At the end of a welding robot's wrist, this piece joins the last reducer to the tool. The tool side takes tools to ISO 9409-1-50-4-M6 that centre in its 31.5 mm recess and not on its outside, and lies 12 mm ahead of the reducer's output face. That output is 76 mm across and stands 3 mm out of its fixed housing, in the 82 mm hole of a fixed cover. It has twelve M4 threads on a 57 mm circle, the first at 15° from the tool's dowel, and a 4 mm dowel on the same circle at 180°, which stands out 4 mm. A fixed 28 mm tube with the torch cable comes through the middle and ends 6.5 mm behind the tool face, and grease behind must not get out along it; a 28 × 35 × 4 mm shaft seal is available. Loads: 180 N acting 100 mm ahead of the tool face, and 27 N m of twist. Tools are changed often. 200 a year.

Threads that are used at every tool change, in a piece only 12 mm thick, call for strong steel: 42CrMo4, turned from both ends and oiled.

At the back a lip 2 mm deep fits over the 76 mm output and centres the piece. Its bore then steps down to a seat for the shaft seal, with a recess for an O-ring behind it, and ends in the 31.5 mm recess at the front.

The tool's four M6 threads stand at 45°, right beside four of the reducer's twelve screws. I leave those four out. The remaining eight M4 are sunk 6 mm, below the tool face. Their counterbores reach 64.5 mm across, so the outside is 68 mm and not the standard's 63. The 180 N acts 112 mm ahead of their joint and tips it with 20.2 N m, which loads the worst screw by 20.2 / (4 × 0.0285) = 177 N, little for an M4.

All holes are made in one set-up. The rear dowel gets a slot that points at the centre, so it only sets the angle.

The part in CadQuery (millimetres):

```python
"""Tool flange. The lip's rear edge lies on z = 0, the reducer's output face on z = 2 and the tool face on z = 14."""

import math
import cadquery as cq

DOWEL_PLAY, DOWEL_TRAVEL = 0.03, 1  # across and along a dowel's slot
CLEAR = {3: 3.4, 4: 4.5, 5: 5.5, 6: 6.6, 8: 9, 10: 11, 12: 13.5, 16: 18}
HEAD = {3: 5.5, 4: 7, 5: 8.5, 6: 10, 8: 13, 10: 16, 12: 18, 16: 24}  # ISO 4762


def polar(radius, angle):
    return radius * math.cos(math.radians(angle)), radius * math.sin(math.radians(angle))


def ring(circle, count, start=0):
    return [polar(circle / 2, start + 360 * k / count) for k in range(count)]


OUTPUT_DOWEL = (4, 10, 4)
THIN_RING = 38
THIN_CORD = 1.5
THIN_GROOVE_DEPTH = 1.1

# the strain wave unit's output
OUTPUT, OUTPUT_CIRCLE, OUTPUT_SCREWS = 76, 57, 12
TOOL_FLANGE, TOOL_FLANGE_THICKNESS = 68, 12
LINER_SEAL = (28, 35, 4)
CHAMFER = 0.4

FLANGE_LIP = 2  # the pilot that centres a piece on a strain wave unit's output
TOOL_SCREWS = ring(50, 4, 45)
TOOL_RECESS = 31.5
TOOL_DOWEL = (25, 0)
TOOL_FACE, FLANGE_RIM = TOOL_FLANGE_THICKNESS + FLANGE_LIP, 5
LINER_SEAL_Z = FLANGE_LIP + THIN_GROOVE_DEPTH
TWIST_OUTPUT_HOLES = [hole for k, hole in enumerate(ring(OUTPUT_CIRCLE, OUTPUT_SCREWS, 180 / OUTPUT_SCREWS)) if k % 3 != 1]  # none beside a tool screw

c = CHAMFER
rim, body = OUTPUT / 2 + 2, TOOL_FLANGE / 2
pilot, groove = OUTPUT / 2, THIN_RING / 2 + THIN_CORD
seal, recess = LINER_SEAL[1] / 2, TOOL_RECESS / 2
seal_top = LINER_SEAL_Z + LINER_SEAL[2]

# Radius and z, up the outside and back down the inside
profile = [
    (rim - c, 0), (rim, c), (rim, FLANGE_RIM - c), (rim - c, FLANGE_RIM),
    (body, FLANGE_RIM), (body, TOOL_FACE - c), (body - c, TOOL_FACE),
    (recess + c, TOOL_FACE), (recess, TOOL_FACE - c), (recess, seal_top + c), (recess + c, seal_top),
    (seal, seal_top), (seal, LINER_SEAL_Z + c), (seal + c, LINER_SEAL_Z),
    (groove, LINER_SEAL_Z), (groove, FLANGE_LIP + c), (groove + c, FLANGE_LIP),
    (pilot, FLANGE_LIP), (pilot, c), (pilot + c, 0),
]

flange = cq.Workplane("XZ").polyline(profile).close().revolve(360, (0, 0, 0), (0, 1, 0))

# J6 output screws, tool screws and dowel
flange = (
    flange.faces(">Z").workplane(origin=(0, 0, TOOL_FACE))
    .pushPoints(TWIST_OUTPUT_HOLES).cboreHole(CLEAR[4], HEAD[4] + 0.5, 6)
    .pushPoints(TOOL_SCREWS).hole(6)
    .pushPoints([TOOL_DOWEL]).hole(6)
)

# For a dowel that only clocks a piece: the slot points at the pilot that centres it.
slot_width = OUTPUT_DOWEL[0] + DOWEL_PLAY
dowel_slot = (
    cq.Workplane("XY", origin=(-OUTPUT_CIRCLE / 2, 0, FLANGE_LIP))
    .slot2D(slot_width + DOWEL_TRAVEL, slot_width)
    .extrude(OUTPUT_DOWEL[2] + 1)
)

result = flange.cut(dowel_slot)
```
